- Carries the turning side of a large robot joint and couples it to the next link.
- Datum: the face that bears on the next link, z = 0, z toward the gear.
- Next link: recess 109 mm across and 6 mm deep; ten M4 threads on a 98 mm circle, every 30° except 0° and 180°; a radial hole for an M3 screw at 0°, z = 3.
- Gear unit: face at z = 11.5, rim 85 mm across, sixteen M4 threads on a 77 mm circle, the first at 11.25°. Its grease must stay in.
- The joint's barrel starts at z = 10, so tools enter only from the side.
- Centre: a 26 × 4 mm shaft seal flush with the gear's face, and a tube carrier, 41 mm across and 3 mm thick, with a spigot 1.6 mm long that centres it in the seal's bore, and four M2.5 screws on a 34 mm circle.
- Torque: 204 N·m peak, 365 N·m in an overload.
- 9,000 a year.

Two screw rings have to work from opposite sides. Sixteen M4 screws go into the gear from the front, their heads sunk 0.4 mm below the mating face. The link's ten screws cannot be inserted through a 4 mm gap, so they stand in the link and pass through keyholes; a 9° twist seats them.

Drawn to 4.5 kN each, they carry 10 × 4,500 × 0.2 × 0.049 = 440 N·m by friction, above the overload. The washers press on the keyhole edges at about 180 MPa, hence 7075-T6.

The plate is 6 mm thick, to fill the recess. Behind it the neck narrows to 88.5 mm, clear of the hexagon heads. A lip 2 mm deep centres the flange on the gear's rim.

An O-ring groove inside the sixteen screws keeps grease from their holes. The carrier's four M2.5 threads run through to the grease, so their screws go in with thread locker, which seals them. The tube carrier sits in a recess 5.9 mm deep, so its screw heads are also below the face.

The flange is turned from bar, milled and anodised.

The model, in CadQuery:

```python
"""Large output flange, in its joint's frame: the face that bears on the next link lies at z = -76.5, and z points toward the gear."""

import math
import cadquery as cq

SHOULDER_OFFSET = 140.5
SLIP = 0.04  # off a pilot in a turned bore
PLATE_PLAY = 0.12  # off a coupling plate in its milled recess
LEAD_IN = 0.4
PITCH = {2: 0.4, 2.5: 0.45, 3: 0.5, 4: 0.7, 6: 1}
CLEARANCE = {2: 2.4, 2.5: 2.9, 3: 3.4, 4: 4.5}
COUNTERBORE = {3: 6, 4: 7.5}
HEAD_SUNK = 0.4  # screw heads end so far under a mating face
O_RING_GROOVE = {1: (1.3, 0.75), 1.5: (2, 1.15)}  # by cord: width, depth; squeezed by a quarter, filled to four fifths
COUPLING_STEP = 30
COUPLING_ANGLES = [a for a in range(0, 360, COUPLING_STEP) if a % 180]  # ten screws; the locating screw takes the gap at 0
TUBE_SCREWS = 4

branch = 70
# coupling
plate_d, plate, flange_height, bolt_circle, screw, keyhole_d, twist, lock_screw = 109, 6, 11.5, 98, 4, 8.6, 9, 3
# gear unit, size 25
spline_d, spline_circle, spline_screws = 85, 77, 16
spline_o_ring, cord = 66, 1.5
# rotor, bearings 6805 and seals
nose_seal_d = 26
# cable tube and encoders
disc_d, disc, disc_circle, disc_screw = 41, 3, 34, 2.5

plate_z = branch - SHOULDER_OFFSET  # back of the keyhole plate
face_z = plate_z - plate
spline_z = face_z + flange_height
lip_z = spline_z + 2
disc_z = face_z + HEAD_SUNK + disc_screw + disc  # floor of the recess for the tube flange
spline_seat_z = face_z + HEAD_SUNK + screw


def polar(radius, degrees):
    return radius * math.cos(math.radians(degrees)), radius * math.sin(math.radians(degrees))


def thread_depth(d):
    return 2 * d + 1.5


def tap_drill_depth(d, depth):
    return depth + 3 * PITCH[d]


recess_r = (disc_d + 0.5) / 2
plate_r = (plate_d - PLATE_PLAY) / 2
neck_r = (spline_d + 3.5) / 2
pilot_r = (spline_d + SLIP) / 2
seal_r = nose_seal_d / 2
edge = 0.3

flange = (
    cq.Workplane("XZ")
    .polyline([
        (recess_r, face_z + edge), (recess_r + edge, face_z),
        (plate_r - LEAD_IN, face_z), (plate_r, face_z + LEAD_IN),
        (plate_r, plate_z), (neck_r, plate_z),
        (neck_r, lip_z - edge), (neck_r - edge, lip_z),
        (pilot_r + LEAD_IN, lip_z), (pilot_r, lip_z - LEAD_IN),
        (pilot_r, spline_z),
        (seal_r + LEAD_IN, spline_z), (seal_r, spline_z - LEAD_IN),
        (seal_r, disc_z), (recess_r, disc_z),
    ])
    .close()
    .revolve(360, (0, 0), (0, 1))
)

# The groove of an O-ring, under the face at spline_z
groove_width, groove_depth = O_RING_GROOVE[cord]
groove = (
    cq.Workplane("XY", origin=(0, 0, spline_z))
    .circle((spline_o_ring + cord + groove_width) / 2)
    .circle((spline_o_ring + cord - groove_width) / 2)
    .extrude(-groove_depth)
)
flange = flange.cut(groove)

# Ten keyholes in the plate, and the thread of the locating screw
bolt_r = bolt_circle / 2
slot_r = CLEARANCE[screw] / 2
keyhole = (
    cq.Workplane("XY", origin=(0, 0, face_z))
    .moveTo(bolt_r + slot_r, 0)
    .threePointArc(polar(bolt_r + slot_r, twist / 2), polar(bolt_r + slot_r, twist))
    .lineTo(*polar(bolt_r - slot_r, twist))
    .threePointArc(polar(bolt_r - slot_r, twist / 2), (bolt_r - slot_r, 0))
    .threePointArc((bolt_r, -slot_r), (bolt_r + slot_r, 0))
    .close()
    .extrude(plate)
    .union(
        cq.Workplane("XY", origin=(0, 0, face_z))
        .moveTo(*polar(bolt_r, twist))
        .circle(keyhole_d / 2)
        .extrude(plate)
    )
)
for angle in COUPLING_ANGLES:
    flange = flange.cut(keyhole.rotate((0, 0, 0), (0, 0, 1), angle))

# A blind thread with its deeper core hole
lock_depth = thread_depth(lock_screw)
lock_place = (plate_d / 2, 0, face_z + plate / 2)
thread = cq.Workplane("YZ", origin=lock_place).circle(lock_screw / 2).extrude(-lock_depth)
core = (
    cq.Workplane("YZ", origin=lock_place)
    .circle((lock_screw - PITCH[lock_screw]) / 2)
    .extrude(-tap_drill_depth(lock_screw, lock_depth))
)
flange = flange.cut(thread).cut(core)

# Screws of the spline and of the tube flange
flange = (
    flange.faces("<Z").workplane(origin=(0, 0, face_z))
    .polarArray(spline_circle / 2, 180 / spline_screws, 360, spline_screws)
    .cboreHole(CLEARANCE[screw], COUNTERBORE[screw], spline_seat_z - face_z)
    .faces("<Z").workplane(origin=(0, 0, face_z))
    .polarArray(disc_circle / 2, 0, 360, TUBE_SCREWS)
    .hole(disc_screw)
)

result = flange
```
